We need the right side wall of a low crate-carrying vehicle; 100 a year. Datum: vehicle middle, floor, x forward, y left.

It closes the side at y -250 and joins the floor pan (edge at y -248, z 22 to 25) to four cross walls. Their edges also end at y -248, with outer or front faces at x 271.5, 109.5, -168.5 and -271.5. End shells begin at x ±272.5.

The deck's support plate rests on this wall at z 226, its foot reaching from y -226 to -248. Four M6 screws come down through it at y -237, x ±75 and ±230, and nobody can reach under them. Allow 1000 N spread along that seat.

A 150 mm drive wheel, 40 wide, turns at x 195, z 75, its outer face at y -250. It rises and falls 4 mm, and must come off sideways. Keep 15 mm free above the floor, which is mopped wet.

The wall is a seat, a tie and a cover at once, so I make it from one 2 mm S235 sheet, laser-cut with a single fold and powder coated after welding.

The fold gives a 28 mm ledge at z 226. With 1000 N over 543 mm, 12 mm from the wall's middle, bending is 1.84 x 12 / 0.67 = 33 MPa. Four 8.7 mm holes take pressed-in M6 nuts, since the underside can't be reached.

The wall is 543 mm long, which leaves 1 mm to each shell, and ends 20 mm above the floor, below the pan's edge.

The wheel arch has a radius of 80 mm. That is 5 mm over the tyre, and about 1 mm when the wheel is fully up. At the front the arch runs out through the wall's end, because the wheel reaches to x 270. There I cut it level at z 112. Cut edges are broken 0.3 mm for the hands.

The model, in FreeCAD:

```python
"""Right wall."""

import math

import FreeCAD as App
import Part
from FreeCAD import Vector

LENGTH = 800
WIDTH = 500
CLEARANCE = 20  # under the walls
SHOULDER = 226  # top of side walls and shells
END = 271.5  # outer faces of the end bulkheads
WALL = 2
EDGE_BREAK = 0.3  # on the cut edges that a hand meets, brushed on after the laser
TIP, SIDE = LENGTH / 2, WIDTH / 2
CLINCH = {3: (4.2, 6.3, 1.5), 4: (5.4, 7.9, 2), 5: (6.4, 8.7, 2), 6: (8.7, 11, 4)}  # clinch nuts: hole, body, height
AXLE_X = 195
WHEEL_D = 150
AXLE_Z = WHEEL_D / 2
ARCH_R, ARCH_TIP_Z = 80, 112
LEDGE_W, LEDGE_SCREW_Y, LEDGE_SCREW_X = 28, 237, (-230, -75, 75, 230)


def bent_section():
    """Section of the bent sheet: the wall with its ledge, the inside radius is WALL."""
    bend_y, bend_z = -SIDE + 2 * WALL, SHOULDER - 2 * WALL

    def on_bend(radius, angle):
        a = math.radians(angle)
        return Vector(-END, bend_y + radius * math.cos(a), bend_z + radius * math.sin(a))

    outer = [on_bend(2 * WALL, angle) for angle in (90, 135, 180)]
    inner = [on_bend(WALL, angle) for angle in (180, 135, 90)]
    ledge_top = Vector(-END, LEDGE_W - SIDE, SHOULDER)
    ledge_under = Vector(-END, LEDGE_W - SIDE, SHOULDER - WALL)
    foot_out = Vector(-END, -SIDE, CLEARANCE)
    foot_in = Vector(-END, -SIDE + WALL, CLEARANCE)
    return Part.Face(Part.Wire([
        Part.makeLine(ledge_top, outer[0]),
        Part.Arc(*outer).toShape(),
        Part.makeLine(outer[2], foot_out),
        Part.makeLine(foot_out, foot_in),
        Part.makeLine(foot_in, inner[0]),
        Part.Arc(*inner).toShape(),
        Part.makeLine(inner[2], ledge_under),
        Part.makeLine(ledge_under, ledge_top),
    ]))


def break_edges(sheet, size):
    """Chamfers the cut edges of the open sheet part. The edges across the sheet stay as cut."""
    edges = []
    for edge in sheet.Edges:
        across = abs(edge.Length - WALL) < 0.01
        bend_line = abs(edge.Length - 2 * END) < 0.01 and edge.CenterOfMass.y < LEDGE_W - SIDE - 1
        if not across and not bend_line:
            edges.append(edge)
    return sheet.makeChamfer(size, edges)


wall = bent_section().extrude(Vector(2 * END, 0, 0))

# the arch runs out at the nose
y = -SIDE - 1
arch_end_x = AXLE_X + math.sqrt(ARCH_R**2 - (ARCH_TIP_Z - AXLE_Z) ** 2)
arch_start = Vector(AXLE_X - ARCH_R, y, AXLE_Z)
arch_top = Vector(AXLE_X, y, AXLE_Z + ARCH_R)
arch_end = Vector(arch_end_x, y, ARCH_TIP_Z)
arch = Part.Wire([
    Part.Arc(arch_start, arch_top, arch_end).toShape(),
    *Part.makePolygon([
        arch_end,
        Vector(TIP, y, ARCH_TIP_Z),
        Vector(TIP, y, 0),
        Vector(AXLE_X - ARCH_R, y, 0),
        arch_start,
    ]).Edges,
])
wall = wall.cut(Part.Face(arch).extrude(Vector(0, WALL + 2, 0))).Solids[0]

wall = break_edges(wall, EDGE_BREAK)

holes = [
    Part.makeCylinder(CLINCH[6][0] / 2, WALL + 2, Vector(x, -LEDGE_SCREW_Y, SHOULDER - WALL - 1))
    for x in LEDGE_SCREW_X
]
wall = wall.cut(holes)

result = wall
Part.show(result)
```
